While a wafer prealigner's chuck lets go, the wafer rests on three pins, two at 41 mm from its centre, 60 degrees either side of an axis, and one on that axis at 34 mm on the far side. Each screws into an M4 thread 11.5 mm deep; from that seat the wafer's back lies at 6.8 mm, and a cover 0.8 mm thick surrounds the pin with a 6.6 mm hole and comes off only when the pins are out. The most heavily loaded pin carries 0.128 x 9.81 x 20.5 / 54.5 = 0.47 N, the edge of the chuck comes within 4 mm of one pin's axis, and the pins must drain static and put no metal on the silicon in a clean, dry room; 600 are needed a year.

Static-dissipative PEEK can drain charge and keeps metal off the wafer, so the whole pin is turned from that rod, stud included. The load is far too small to matter: 0.47 N on a 3 mm flat is 0.07 MPa.

The body is 6 mm across. It passes the cover's hole with 0.3 mm all round and leaves the chuck 1 mm. A 1.5 mm radius at the tip keeps a sharp edge off the wafer's back.

Height is what counts, since three tips carry one wafer. The shoulder therefore seats directly on the part it screws into, and the tip is finished to 6.8 mm above it in a second set-up. A relief 3 mm in diameter and 1.5 mm wide ends the thread below the shoulder, so that it can seat flat. The 10 mm stud stops 1.5 mm short of the end of the socket's thread.

The part in OpenSCAD (millimetres):

```openscad
// Wafer pin.

$fn = 96;

HEIGHT = 138;
SHEET = 0.8;
WALL_TOP = HEIGHT - SHEET;
PIN_D = 6;
PIN_TOP = 144;
PIN_TIP_R = 1.5;
STUD_D = 4;
PIN_STUD_L = 10;
STUD_RELIEF = [3, 1.5];  // neck diameter, length

eps = 0.01;

// A bar from z = 0 up, its top edge rounded by r.
module round_bar(d, h, r) {
    rotate_extrude()
        polygon(concat(
            [[0, 0], [d / 2, 0]],
            [for (a = [0 : 3.75 : 90]) [d / 2 - r + r * cos(a), h - r + r * sin(a)]],
            [[0, h]]
        ));
}

// Its thread ends in a relief.
module stud(length) {
    neck = STUD_RELIEF[0];
    wide = STUD_RELIEF[1];
    rotate_extrude()
        polygon([
            [0, -length],
            [neck / 2, -length],
            [STUD_D / 2, (STUD_D - neck) / 2 - length],
            [STUD_D / 2, -wide],
            [neck / 2, -wide],
            [neck / 2, eps],  // runs into the pin
            [0, eps]
        ]);
}

module pin() {
    union() {
        round_bar(PIN_D, PIN_TOP - WALL_TOP, PIN_TIP_R);
        stud(PIN_STUD_L);
    }
}

pin();
```
